We need the piece that carries the robot's turret on its hull, 80 a year. Datum: the middle of the front axle; y to the rear, z up.

The hull is 6061 aluminium. Its nose is a cylinder of radius 92 about the axle, running into a flat top at z = 92 to the rear, with a 148 mm opening under the turret, whose upright axis passes through the datum. The turret's flange sits at z = 123. It has a 147.9 mm spigot 3 deep, a 2 mm sealing cord at radius 77 and eight M5 screws at radius 83 that reach 8 mm in. A drive of 118 mm diameter hangs inside.

A camera looks forward at z = 81. It has an M24 x 1.5 barrel, and a 56 x 36 light panel whose back lies at y = -86. The panel has M2 screws at ±22 and ±13.5, and its lead passes 17 mm beside the camera's axis.

The arm tilts the joint with 192 N m and twists it with up to 250 N m. The hull must stay watertight.

The load is small for a ring of this size: 192 N m on a 180 x 148 mm tube gives under 1 MPa. The seal and the screws set the wall. Between the 148 mm bore and the outside, 16 mm holds the cord's land with the M5 threads outside it, so no screw hole needs sealing.

The drum is turned from 6061-T6, which welds to the hull. A saddle of radius 92 is then milled into its foot, and a fillet weld all round closes the joint. Left to run out, the saddle would end at the front in a feather edge that melts away. It is cut off at z = 38, where about 2 mm of wall remains.

A flat at y = -86 seats the light panel and leaves 12 mm of wall for the camera's thread. This thread and the hole for the light's lead open into the hull. So the barrel goes in with thread sealant, and the panel is bedded in surface sealant, which also fills the hole round the lead.

Welding distorts the rim, and the flange's spigot has only 0.1 mm of play in the bore. So the drum is welded on with 1 mm of stock on its top and in its bore, and is faced, bored to 148 mm and drilled afterwards.

CAD program (OpenSCAD, mm):

```openscad
// Turret drum. Sits like a saddle on the hull's nose, and is welded to it all round (TIG fillet).

$fn = 96;
FINE = 360;  // facets of the drum and the hull
eps = 0.01;

WHEELBASE = 400;
HULL_R = 92;
HULL_HALF = 124;
DRUM_R = 90;
DRUM_Z = 123;
DRUM_MOUTH_R = 74;
DRUM_SCREW_R = 83;
DRUM_TOE_Z = 38;  // the saddle ends blunt, and the weld runs out in place of a feather edge
NOSE_CAMERA_Z = 81;
NOSE_FLAT = 86;
PORT_D = 24;  // M24 x 1.5 for the camera
M2_PITCH = 0.4;
M5_PITCH = 0.8;

PANEL_SCREWS = [[22, 13.5], [-22, 13.5], [-22, -13.5], [22, -13.5]];
DRUM_SCREWS = [for (k = [0:7]) DRUM_SCREW_R * [cos(22.5 + 45 * k), sin(22.5 + 45 * k)]];
LIGHT_LEAD = [17, 0];  // behind each light, from its camera's axis
LIGHT_WAY = 2.2;

module sleeve(bore, d, z0, z1) {
    translate([0, 0, z0])
        linear_extrude(z1 - z0)
            difference() {
                circle(d = d, $fn = FINE);
                circle(d = bore, $fn = FINE);
            }
}

module side_outline(r) {
    hull()
        for (u = [0, WHEELBASE])
            translate([u, 0]) circle(r, $fn = FINE);
}

// A hole down from "start" under the seat.
module hole(d, depth, start = 0) {
    translate([0, 0, -start - depth])
        cylinder(d = d, h = depth + eps);
}

// A blind thread that begins "start" under the seat, for a screw that ends "tip" under it.
module tap(m, pitch, start, tip) {
    depth = tip - start + 1.6 * pitch;
    hole(m, depth, start);
    hole(m - pitch, depth + 2 * pitch, start);
}

// The nose's flat, with x across, y up and z forward.
module on_nose() {
    translate([0, -NOSE_FLAT, 0]) rotate([90, 0, 0]) children();
}

difference() {
    sleeve(2 * DRUM_MOUTH_R, 2 * DRUM_R, DRUM_TOE_Z, DRUM_Z);

    rotate([90, 0, 90])
        linear_extrude(2 * HULL_HALF, center = true)
            side_outline(HULL_R);

    on_nose() {
        translate([-DRUM_R, 0, 0])
            cube([2 * DRUM_R, NOSE_CAMERA_Z + 19, 10]);

        translate([0, NOSE_CAMERA_Z, 0]) {
            hole(PORT_D, 14);
            translate(LIGHT_LEAD) hole(LIGHT_WAY, 16);
            for (p = PANEL_SCREWS)
                translate([p[0], p[1], 4]) tap(2, M2_PITCH, 4, 8);
        }
    }

    for (p = DRUM_SCREWS)
        translate([p[0], p[1], DRUM_Z + 8]) tap(5, M5_PITCH, 8, 16);
}
```
